Please close the rear of a small pneumatic cylinder and bring its air in. The datum is the cylinder body's rear mouth; forward is into the body.

The body is 45 mm outside and must pass rear first through a 45 mm holder, so nothing may be wider. Inside, its mouth tapers from 43.4 to 42.3 mm over the first 1.5 mm, stays at 42.3 mm to 4.5 mm, and is threaded M42 × 1 from there to 11.5 mm. A 42.3 mm relief follows, to 13.5 mm.

The piston must come to rest with its rear face 13 mm forward. That face is flat from 33 to 38.5 mm diameter. Inside this the piston's back rises as a 30° cone to a boss, 18 mm across, which ends 7 mm behind the datum.

Air at 6 bar comes through a G1/8 or R1/8 fitting on the axis, and must get behind the resting piston. Up to 30 mm is free behind the mouth. The piston lands here at every cut, 1.6 million times a year. Yearly need: 2,000.

Air pushes the cap out with 0.6 × π/4 × 42.3² = 843 N, which seven turns of M42 × 1 carry easily. It is turned from 6061-T6 bar, threaded and anodised, with two milled flats 36 mm apart for a spanner.

The spigot is 13 mm long, so its rim stops the piston at the right place. Inside the rim a 30° dish runs 0.5 mm clear of the piston's cone, down to a 21 mm recess round the boss. Air thus reaches the piston's back while it rests. The recess ends 1 mm behind the boss, and the port's 10 mm of thread lies behind that, after 2.5 mm of plain hole, which makes the head 7 + 1 + 2.5 + 10 = 20.5 mm long.

A 42.2 mm register, 2 mm long, centres the cap and puts the O-ring beyond the tapered mouth. The ring, 1.5 mm thick on a 40 mm groove, is squeezed by about a fifth.

The model, in CadQuery:

```python
"""Cap: x runs forward from its rear face; the body's mouth, the datum, lies at x = 20.5."""

from math import radians, tan
import cadquery as cq

BODY_D = 45  # clamped in a split holder of 45 H8
SEAM = 0.4  # chamfer on each side of the seam
CAP_THREAD = 42
GLAND_D = 42.3
CAP_L = 20.5
CAP_CHAMFER = 1.5
FLATS, FLATS_L, FLATS_R = 36, 15.5, 1  # ISO 272 spanner size 36
SPIGOT_L = 13
REGISTER_L, REGISTER_PLAY = 2, 0.1  # centres the cap, and keeps its seal beyond the lead-in
CAP_GROOVE_D, CAP_GROOVE_W = 40, 2.2
THREAD_CHAMFER = 0.7
RECESS_D, RECESS_L = 21, 21  # room for the piston's boss
DISH_D = 35  # a cone, clear of the piston's back: lets the air behind the piston while it rests on the rim
PORT_D = 9.728
PORT_DRILL, PORT_L, PORT_CHAMFER = 8.8, 10, 0.5
BACK_ANGLE = 30
R = BODY_D / 2
CAP_GROOVE_END = CAP_L + REGISTER_L + CAP_GROOVE_W
BACK_SLOPE = tan(radians(BACK_ANGLE))
DISH_L = (DISH_D - RECESS_D) / 2 * BACK_SLOPE

end, crest = CAP_L + SPIGOT_L, CAP_THREAD / 2
register = (GLAND_D - REGISTER_PLAY) / 2

# Head, register, seal groove, threaded spigot, dish, recess and air port
cap = (
    cq.Workplane("XY")
    .polyline([
        (0, PORT_D / 2 + PORT_CHAMFER), (0, R - CAP_CHAMFER), (CAP_CHAMFER, R), (CAP_L - SEAM, R), (CAP_L, R - SEAM),
        (CAP_L, register), (CAP_L + REGISTER_L, register), (CAP_L + REGISTER_L, CAP_GROOVE_D / 2), (CAP_GROOVE_END, CAP_GROOVE_D / 2), (CAP_GROOVE_END, crest),
        (end - THREAD_CHAMFER, crest), (end, crest - THREAD_CHAMFER), (end, DISH_D / 2),
        (end - DISH_L, RECESS_D / 2), (end - RECESS_L, RECESS_D / 2), (end - RECESS_L, PORT_DRILL / 2), (PORT_L, PORT_DRILL / 2),
        (PORT_L, PORT_D / 2), (PORT_CHAMFER, PORT_D / 2),
    ])
    .close()
    .revolve(360, (0, 0, 0), (1, 0, 0))
)

# Spanner flats
flats = (
    cq.Workplane("XY")
    .pushPoints([(0, side * (FLATS / 2 + R / 2)) for side in (1, -1)])
    .box(2 * FLATS_L, R, 2 * R)
    .edges("|Z")
    .fillet(FLATS_R)
)

result = cap.cut(flats)
```
